- Closes the outer end of a unicycle pedal, keeping grit and rain out of its ball bearing.
- Distances are measured outward from the pedal's end plate.
- It fixes to a round steel spigot, 23 mm in diameter over its knurl, that stands 4 mm out.
- Inside, it must clear a locknut 13 mm across flats, ending at 11 mm, and the 8 mm spindle end at 11.5 mm. Both stand still while cap and pedal turn.
- Owners must be able to take it off with a screwdriver to adjust the bearing, and push it back on.
- It gets knocked whenever the unicycle falls.
- 40,000 a year.

A thin drawn cup can do the whole job in one piece, once its grip is changed as below. Soft DC01 sheet, 0.6 mm thick, draws easily; a dent from a fall does not crack it, and chrome protects it.

The bore is 22.92 mm, 0.08 mm less than the 23 mm spigot, so the cap grips it and needs no thread or clip. That stretches the wall by 0.35%, and DC01 yields at about 0.1%: the first fit widens the cap for good and leaves 0.02 to 0.03 mm of spring, which still holds it. Seating it takes some 400 N at a friction of 0.15, each time. That is work for a mallet, and owners must be able to push it on: as drawn, the cap misses that need. The bore must be opened to slide over the knurl, and three small dimples, pressed into the wall 2 mm from its edge and clear of the notches, must do the gripping. The wall then bends between them instead of stretching, and some tens of newtons seat it; trial caps must settle how deep the dimples are. It is 13 mm high. Sitting 0.3 mm off the end plate, its shallow-dished top clears the spindle's end by 0.6 mm. The corner has an inside radius of 2 mm for drawing.

Two notches in the open edge, 6 mm wide and 1.5 mm high, lie opposite each other. A screwdriver in either one levers the cap off against the end plate. They are cut when the edge is trimmed.

The part in OpenSCAD (millimetres):

```openscad
// Dust cap. z runs outward from its open edge, which sits 0.3 mm off the pedal's end plate.

$fn = 96;

PLATE_D = 32;
CUP_SPIGOT_D = 23;
CAP_L = 13;
CAP_T = 0.6;
CAP_DISH_D = 15;
CAP_EDGE_R = 2;
PRY_W = 6;  // two notches in the cap's edge take a screwdriver
PRY_H = 1.5;
CAP_GRIP = 0.08;

eps = 0.01;

// The room in the dust cap, grown by skin; foot carries it on below z = 0.
module cap_form(skin, foot = 0) {
    r = (CUP_SPIGOT_D - CAP_GRIP) / 2 + skin;
    top = CAP_L - CAP_T + skin;
    edge_r = CAP_EDGE_R + skin;
    rotate_extrude()
        polygon(concat(
            [[0, -foot], [r, -foot]],
            [for (a = [0 : 360 / $fn : 90])
                [r - edge_r + edge_r * cos(a), top - edge_r + edge_r * sin(a)]],
            [
                [CAP_DISH_D / 2 + 1, top],
                [CAP_DISH_D / 2 - 1, top - CAP_T],
                [0, top - CAP_T]
            ]
        ));
}

module cap() {
    difference() {
        cap_form(CAP_T);
        cap_form(0, foot = eps);
        translate([-PRY_W / 2, -PLATE_D / 2, -eps])
            cube([PRY_W, PLATE_D, PRY_H + eps]);
    }
}

cap();
```
